Between the big links of a gold-coloured bracelet sit small polished ones, and this is the outer body of such a link. Its two hinge pins, 0.7 mm thick, are parallel, 8.2 mm apart and 1.2 mm below the face. On each pin the neighbouring link has one tongue, 1.5 mm across and 1.1 mm wide, on the middle line. This body must hold the pins fast, guide the tongues sideways so that the row cannot twist, and let each joint turn from straight to 32° of curl. No pin end should show on the row's upper edge. A pierced 0.3 mm plate closes the back, 1.0 mm below the pins' axes. In a snag one pin carries 96 N. The bracelet is worn on bare skin and sold well below the price of solid gold; 4,800 of these are needed each year.

Holding a pin on both sides of a tongue means two cheeks at each end. I cast them in one piece with a hollow phosphor bronze shell, which is nickel-free and can be gold-plated.

The cheeks are 1.1 mm wide and 1.5 mm across, with 0.1 mm of play on each side of the tongue. The 0.75 mm pin hole is drilled from below, through the lower cheek and only 0.5 mm into the upper one, so 0.6 mm of metal hides the pin's end. That short seat lies nearer to the tongue's middle than the lower one, 0.9 against 1.2 mm, so it takes 96 × 1.2 / 2.1 = 55 N of the snag. The pressure is 55 / (0.5 × 0.7) = 157 MPa, about where I expect the casting to yield, so the hole may stretch a little. The pin has 0.05 mm of play in its hole and would slide out again, so a laser welds its lower end, flush in the lower cheek.

The tongue turns in an arched pocket under the face. The ends are square above the pins and mitred 16° below them.

The face is plain, so the casting is fed through it and the stub is lapped off. The walls grow from 0.45 mm at the rim, at 30°, and the core draws.

CAD program (OpenSCAD, mm):

```openscad
// Small shell.

$fn = 96;

// corners of the outline: x, y, radius
SMALL = [[1.5, 4.3, 3.4], [-3.3, 2.5, 5], [-5.6, 0.2, 2], [-3.3, -2.7, 2.8], [3.1, -3.5, 2.5], [5.4, 0.4, 3]];
SMALL_L = 8.2;
DEPTH = 2.5;  // a link's depth
FACE = 1.2;  // its face's height above the pins
EDGE_R = 0.1;
RIM = 0.55;
SMALL_RIM = 0.45;
FACE_T = 1;
WALL_DRAFT = 30;  // the wall thickens from the rim to the face
CUT_DEPTH = 0.05;
MOST_BEND = 32;
KNUCKLE_D = 1.5;
KNUCKLE_PLAY = 0.15;
SIDE_PLAY = 0.1;
TONGUE_W = 1.1;  // a large link's tongue turns between two cheeks of the small link
CHEEK_W = 1.1;
NECK = TONGUE_W + 2 * (SIDE_PLAY + CHEEK_W);
PIN_HOLE = 0.75;
PIN_L = 2.9;
PIN_END = PIN_L - NECK / 2;
GRILLE_T = 0.3;
SKIN = FACE - DEPTH;  // the side of a grille that is worn
BACK = SKIN + GRILLE_T;  // of a shell
ROOM_H = FACE - CUT_DEPTH - FACE_T - BACK;
MITRE = -SKIN * tan(MOST_BEND / 2);  // how far a frame stands back from the pin
BOTH_ENDS = [-1, 1];
EPS = 0.01;

function xy(corner) = [corner[0], corner[1]];
function unit(v) = v / norm(v);

// The arc that rounds corner i of a counterclockwise outline, moved inward by inset.
function corner_arc(corners, i, inset) =
    let (
        n = len(corners),
        p = xy(corners[i]),
        r = corners[i][2],
        u = unit(xy(corners[(i + n - 1) % n]) - p),
        v = unit(xy(corners[(i + 1) % n]) - p),
        centre = p + r * (u + v) / abs(cross(u, v)),
        start = atan2(u[0], -u[1]),
        turn = (atan2(-v[0], v[1]) - start + 720) % 360,
        steps = ceil(turn * $fn / 360)
    )
    [for (k = [0:steps])
        let (a = start + turn * k / steps)
        centre + (r - inset) * [cos(a), sin(a)]];

// An outline through rounded corners.
module rounded(corners, inset = 0) {
    polygon([for (i = [0:len(corners) - 1]) each corner_arc(corners, i, inset)]);
}

// Across each pin: x out of the link's end, y toward its face.
module at_hinges() {
    for (side = BOTH_ENDS)
        mirror([side < 0 ? 1 : 0, 0, 0])
            translate([SMALL_L / 2, 0, 0])
                rotate([90, 0, 0])
                    children();
}

// The outside of a shell: its ends are square before the pin and mitred behind it, and carry knuckles.
module pebble() {
    difference() {
        translate([0, 0, BACK])
            hull()
                for (a = [0:10:90])
                    linear_extrude(FACE - BACK - EDGE_R * (1 - sin(a)))
                        rounded(SMALL, EDGE_R * (1 - cos(a)));
        at_hinges()
            linear_extrude(2 * SMALL_L, center = true)
                polygon([[0, DEPTH], [0, 0], [-MITRE, SKIN], [DEPTH, SKIN], [DEPTH, DEPTH]]);
    }
    // the tongue's pocket parts each knuckle into two cheeks
    at_hinges()
        cylinder(d = KNUCKLE_D, h = NECK, center = true);
}

// A room with sloping walls, open at the back.
module room() {
    intersection() {
        translate([0, 0, BACK - EPS])
            hull() {
                linear_extrude(EPS)
                    rounded(SMALL, SMALL_RIM);
                linear_extrude(ROOM_H + EPS)
                    rounded(SMALL, SMALL_RIM + ROOM_H * tan(WALL_DRAFT));
            }
        cube([SMALL_L - 2 * (MITRE + RIM), 2 * SMALL_L, SMALL_L], center = true);
    }
}

// The inside of a shell: a room, and an arched pocket for each knuckle of a neighbour.
module hollow() {
    arch = KNUCKLE_D / 2 + KNUCKLE_PLAY;
    pocket_w = TONGUE_W + 2 * SIDE_PLAY;
    room();
    at_hinges() {
        cylinder(r = arch, h = pocket_w, center = true);
        translate([-DEPTH / 2, BACK - EPS, -pocket_w / 2])
            cube([DEPTH, ROOM_H + EPS, pocket_w]);
    }
}

module pin_holes() {
    at_hinges()
        translate([0, 0, -PIN_END])
            cylinder(d = PIN_HOLE, h = SMALL_L);
}

module shell() {
    difference() {
        pebble();
        hollow();
        pin_holes();
    }
}

shell();
```
